Design the piston that drives a force-multiplying wedge in an air clamp. It runs 5 mm in a 15 mm steel bore at up to 6 bar, for 4 million strokes at 0 to 60 °C.

Take the cap's flat inner face as datum; the piston rests against it. Air enters through a slot in the bore's roof that reaches 0.5 mm past the datum. The true bore starts at 0.9 mm. The seal is a 15 x 11 x 2 lip ring. A return spring, 10.7 mm inside and 12.5 mm outside, bears on the piston at 4.5 mm with 16 to 25 N. The wedge's shoulder sits at 7.5 mm; its hardened stud is 6 u6 and 4.6 mm long, with a 0.5 mm fillet at its root, and must never work loose. The fitter has to turn the wedge upright from the front, after the piston is in.

At 6 bar the piston delivers 0.6 x 177 = 106 N, so strength is no issue; wear and leakage are. I turn it from 6061-T6 and hard anodise it for the sliding, with the stud's hole masked: a layer of 0.03 mm would close the hole by about 0.03 mm, and overstress the hub when the stud goes in.

An 8 mm boss, 0.5 mm high, rests on the cap and keeps a gap open for the incoming air. The 14.9 mm body carries the seal in a groove that starts at 1.3 mm, so the lips always work in the true bore. A 10.4 mm hub, 3 mm long, centres the spring and gives length for the stud.

The stud's hole is reamed 6 H7 and blind, so no air can leak along the press fit. It is 5.3 mm deep for a 4.6 mm stud, so the wedge's shoulder seats first. A notch 1.5 mm wide and 1 mm deep takes a screwdriver. It runs out to one side only, which shows the fitter which way the wedge faces.

The model, in OpenSCAD:

```openscad
// Piston.

$fn = 96;

BREAK = 0.15;
BORE = 15;
PISTON_D = BORE - 0.1;
PISTON_L = 4.5;
BOSS_D = 8;
BOSS_L = 0.5;
HUB_D = 10.4;  // centres the spring
HUB_L = 3;
// a screwdriver turns the wedge upright by the notch; it runs out on the side where the wedge's tip has a small lip
NOTCH_L = 8;
NOTCH_W = 1.5;
NOTCH_DEPTH = 1;
NOTCH_X = 1;
SEAL_D = 11;
SEAL_GROOVE_W = 2.2;
SEAL_GROOVE_Z = 1.3;
SOCKET_D = 6;  // H7 for the wedge's stud
SOCKET_DEPTH = 5.3;
SOCKET_SINK = 7.2;

eps = 0.01;
top = PISTON_L + HUB_L;

module body() {
    rotate_extrude()
        polygon([
            // boss: rests on the cap and lets the air in
            [0, 0],
            [BOSS_D / 2, 0],
            [BOSS_D / 2, BOSS_L],
            // piston, with the seal's groove
            [PISTON_D / 2 - BREAK, BOSS_L],
            [PISTON_D / 2, BOSS_L + BREAK],
            [PISTON_D / 2, SEAL_GROOVE_Z],
            [SEAL_D / 2, SEAL_GROOVE_Z],
            [SEAL_D / 2, SEAL_GROOVE_Z + SEAL_GROOVE_W],
            [PISTON_D / 2, SEAL_GROOVE_Z + SEAL_GROOVE_W],
            [PISTON_D / 2, PISTON_L - BREAK],
            [PISTON_D / 2 - BREAK, PISTON_L],
            // hub
            [HUB_D / 2, PISTON_L],
            [HUB_D / 2, top - BREAK],
            [HUB_D / 2 - BREAK, top],
            // socket, with its countersink
            [SOCKET_SINK / 2, top],
            [SOCKET_D / 2, top - (SOCKET_SINK - SOCKET_D) / 2],
            [SOCKET_D / 2, top - SOCKET_DEPTH],
            [0, top - SOCKET_DEPTH]
        ]);
}

module slot(length, width) {
    hull()
        for (side = [-1, 1])
            translate([side * (length - width) / 2, 0])
                circle(d = width);
}

difference() {
    body();
    translate([NOTCH_X, 0, -eps])
        linear_extrude(NOTCH_DEPTH + eps)
            slot(NOTCH_L, NOTCH_W);
}
```
